The load-carrying body of a ball screw nut; 4,000 a year. Datum: axis and flange's front face.

- Housing: 40 H7 bore; flange 62 across, 10 thick, flats 48 apart. Four M6 cap screws on a 51 circle, 30° each side of the long axis.
- Balls: 3.5, on a 25 circle, right-hand lead 5, contact 45°. Play 0.02. 54 balls share 21.5 kN, either way. Screw crest 24.
- Three bonded return inserts, 9.25 wide, backs about 8 radius, reaching 16.4 from the axis. They sit 120° and 6.67 apart, midway between turns, the middle one 16 behind the datum. Balls enter unloaded.
- Each end: a seal foot 30.9 across, 2 thick; rim lug 2.9, 1.5 deep, 30° anticlockwise, seen from outside, of the groove continued 7.6 out; a cap on four M1.6 screws, circle 35, entering 3.
- Grease: M6 at the rim, on the long axis.
- Length: 39 at most.

The groove needs a hard surface and 0.02 mm of play. Quenching would distort it, so I turn the body from 31CrMoV9, nitride it and lap the groove.

The groove is a Gothic arch of 1.85 mm radius, which gives the 45° contact. The bore is 25.6 mm, clear of the crest. The three pockets are 9.3 mm wide and end blind at 16.6 mm from the axis, so the 39.98 mm barrel stays unbroken. The thinnest wall behind a pocket, 2.9 mm, lies under the grinding relief at the flange. Round-edged plunge cuts beside each pocket deepen the track and unload the balls.

Each end has a recess of 31 x 2 mm with a notch for the lug, and M1.6 threads 4 mm deep. The front recess is partly in a boss 1 mm high. The body is 34 mm long. A 2.5 mm duct joins the M6 port to a turn of groove that holds no balls.

The part in CadQuery (millimetres):

```python
"""Nut body."""

import cadquery as cq
from math import atan, cos, degrees, pi, radians, sin, sqrt

LEAD = 5
PITCH_D = 25
BALL_D = 3.5
ROOT_D = PITCH_D - BALL_D
BARREL_D, FLANGE_D, FLANGE_T, FLATS, CORNER_R, CHAMFER = 39.98, 62, 10, 48, 2, 0.5
BOLT_CIRCLE, BOLT_D, BOLT_SINK, BOLT_ANGLES = 51, 6.6, 7.2, (30, 150, 210, 330)
FRONT, REAR, BOSS_D, EDGE = 1, -33, 40.5, 0.3
RELIEF_W, RELIEF_D, ROOT_R = 2.5, 39, 0.5  # grinding relief behind the flange
BORE_D, RECESS_D, RECESS_H = 25.6, 31, 2  # bore and wiper seats
ARCH_R, CONTACT, BALL_PLAY = 1.85, 45, 0.02  # Gothic arch of the ball groove
WHEEL_D, PLUNGE_AT, PLUNGE_H = 24, 15, 0.2  # a round-edged wheel, plunged beside each track's end, leaves a lead-in 2 long
PORT_Z, PORT_THREAD, PORT_TAP_H = -FLANGE_T / 2, 6, 8  # M6 grease port in the rim at +x
PORT_CORE, PORT_CORE_H, PORT_DUCT = 5, 10.5, 2.5  # its drilling into an empty turn of the groove
CIRCUITS = 3
RETURN_AT = 30
NEST_R = 16.6
NEST_CUTTER = 16
NEST_W = 9.3
CHANNEL_R = 1.85
STEP_H = 8
SCREW_CIRCLE = 35
SCREWS = 4
SCREW_AT = 75
THREAD_D = 1.6
TAP_H, CORE_D, CORE_H = 4, 1.25, 5
LIP_T = 0.8
LUG_D, LUG_H, LUG_AT = 3, RECESS_H - ROOT_R, 30  # a lug in a notch of the seat keeps the lip in step with the groove
MIDDLE = (FRONT + REAR) / 2
RETURNS = [(RETURN_AT + 360 * k / CIRCUITS, MIDDLE + k * (LEAD + LEAD / CIRCUITS)) for k in (-1, 0, 1)]  # (direction, z)
ARCH_SHIFT = (ARCH_R - (BALL_D + BALL_PLAY) / 2) * sin(radians(CONTACT))


def polar(radius, angle):
    return radius * cos(radians(angle)), radius * sin(radians(angle))


def groove_angle(z):
    """The direction in which the ball groove lies at z."""
    return (RETURN_AT + 180 + 360 * (z - MIDDLE) / LEAD) % 360


def arch(offset):
    """The Gothic arch about a ball's centre: its depth so far to the side, and likewise its half width at that depth."""
    return sqrt(ARCH_R**2 - (abs(offset) + ARCH_SHIFT) ** 2) - ARCH_SHIFT


def placed(tool, angle, z):
    """The tool, turned about the nut's axis and moved along it."""
    return tool.rotate((0, 0, 0), (0, 0, 1), angle).translate((0, 0, z))


def lead_in_wheel():
    """The wheel at a lead-in, tilted by the lead angle. Its edge has the channel's radius, so that track and channel meet without a step."""
    offset, tilt = (PITCH_D - WHEEL_D) / 2 + CHANNEL_R + PLUNGE_H, degrees(atan(LEAD / (pi * PITCH_D)))
    return (
        cq.Workplane("XZ")
        .moveTo(WHEEL_D / 2 - CHANNEL_R, 0)
        .circle(CHANNEL_R)
        .revolve(360, (0, 0), (0, 1))
        .rotate((0, 0, 0), (1, 0, 0), tilt)
        .translate((offset, 0, LEAD * (PLUNGE_AT / 360 - 0.5)))
        .rotate((0, 0, 0), (0, 0, 1), PLUNGE_AT)
    )


def wiper_places():
    """Front and rear, each turned so that its lip continues the groove."""
    lip = STEP_H - LIP_T / 2
    return [(z, groove_angle(z + out), flip) for z, out, flip in ((FRONT, lip, 0), (REAR, -lip, 180))]


def groove_turn():
    """One turn of the ball groove, from z = 0."""
    r, reach = PITCH_D / 2, arch(0)
    helix = cq.Workplane(obj=cq.Wire.makeHelix(LEAD, LEAD, r))
    return (
        cq.Workplane("XZ")
        .moveTo(r, -reach)
        .radiusArc((r + reach, 0), -ARCH_R)
        .radiusArc((r, reach), -ARCH_R)
        .close()
        .sweep(helix, isFrenet=True)
    )


turn = groove_turn()
recess = cq.Workplane().cylinder(2 * RECESS_H, RECESS_D / 2).faces("|Z").edges().fillet(ROOT_R)

# Flange
corner_x = sqrt((FLANGE_D / 2) ** 2 - (FLATS / 2) ** 2)
flange = (
    cq.Workplane()
    .moveTo(-corner_x, -FLATS / 2)
    .lineTo(corner_x, -FLATS / 2)
    .threePointArc((FLANGE_D / 2, 0), (corner_x, FLATS / 2))
    .lineTo(-corner_x, FLATS / 2)
    .threePointArc((-FLANGE_D / 2, 0), (-corner_x, -FLATS / 2))
    .close()
    .extrude(-FLANGE_T)
    .edges("|Z")
    .fillet(CORNER_R)
    .faces("|Z")
    .edges()
    .chamfer(CHAMFER)
    .pushPoints([polar(BOLT_CIRCLE / 2, a) for a in BOLT_ANGLES])
    .cskHole(BOLT_D, BOLT_SINK, 90)
)

# Boss, barrel and relief
barrel = (
    cq.Workplane("XZ")
    .moveTo(0, REAR)
    .lineTo(BARREL_D / 2 - EDGE, REAR)
    .lineTo(BARREL_D / 2, REAR + EDGE)
    .lineTo(BARREL_D / 2, -FLANGE_T - RELIEF_W)
    .lineTo(RELIEF_D / 2, -FLANGE_T - RELIEF_W / 2)
    .lineTo(RELIEF_D / 2, -FLANGE_T - ROOT_R)
    .tangentArcPoint((ROOT_R, ROOT_R))
    .lineTo(BOSS_D / 2, -FLANGE_T)
    .lineTo(BOSS_D / 2, FRONT - EDGE)
    .lineTo(BOSS_D / 2 - EDGE, FRONT)
    .lineTo(0, FRONT)
    .close()
    .revolve(360, (0, 0), (0, 1))
)
body = flange.union(barrel)

# Bore; wiper seat and tapped holes at each end
body = body.cut(cq.Workplane(origin=(0, 0, REAR)).circle(BORE_D / 2).extrude(FRONT - REAR))
for end in (
    cq.Workplane("XY", origin=(0, 0, FRONT)),
    cq.Workplane(cq.Plane((0, 0, REAR), (1, 0, 0), (0, 0, -1))),
):
    body = (
        body.cut(recess.translate(end.plane.origin))
        .copyWorkplane(end)
        .polarArray(SCREW_CIRCLE / 2, SCREW_AT, 360, SCREWS)
        .cboreHole(CORE_D, THREAD_D, TAP_H, CORE_H)
    )

# Notches for the wipers' lugs
notch = cq.Workplane().moveTo(*polar(RECESS_D / 2, LUG_AT)).circle(LUG_D / 2).extrude(-LUG_H)
for z, angle, flip in wiper_places():
    body = body.cut(placed(notch.rotate((0, 0, 0), (1, 0, 0), flip), angle, z))

# Ball groove
for k in range(round((FRONT - REAR) / LEAD)):
    body = body.cut(placed(turn, groove_angle(REAR), REAR + k * LEAD))

# Pockets for the deflectors, and the lead-ins beside them
pocket = cq.Workplane().cylinder(NEST_W, NEST_CUTTER / 2).translate((NEST_R - NEST_CUTTER / 2, 0, 0))
wheel = lead_in_wheel()
for angle, z in RETURNS:
    body = body.cut(placed(pocket, angle, z))
for angle, z in RETURNS:
    for flip in (0, 180):
        body = body.cut(placed(wheel.rotate((0, 0, 0), (1, 0, 0), flip), angle, z))

# Grease port
port = cq.Workplane("YZ", origin=(FLANGE_D / 2, 0, PORT_Z))
body = body.copyWorkplane(port).cboreHole(PORT_CORE, PORT_THREAD, PORT_TAP_H, PORT_CORE_H)
body = body.copyWorkplane(port).hole(PORT_DUCT, (FLANGE_D - ROOT_D) / 2)

result = body
```
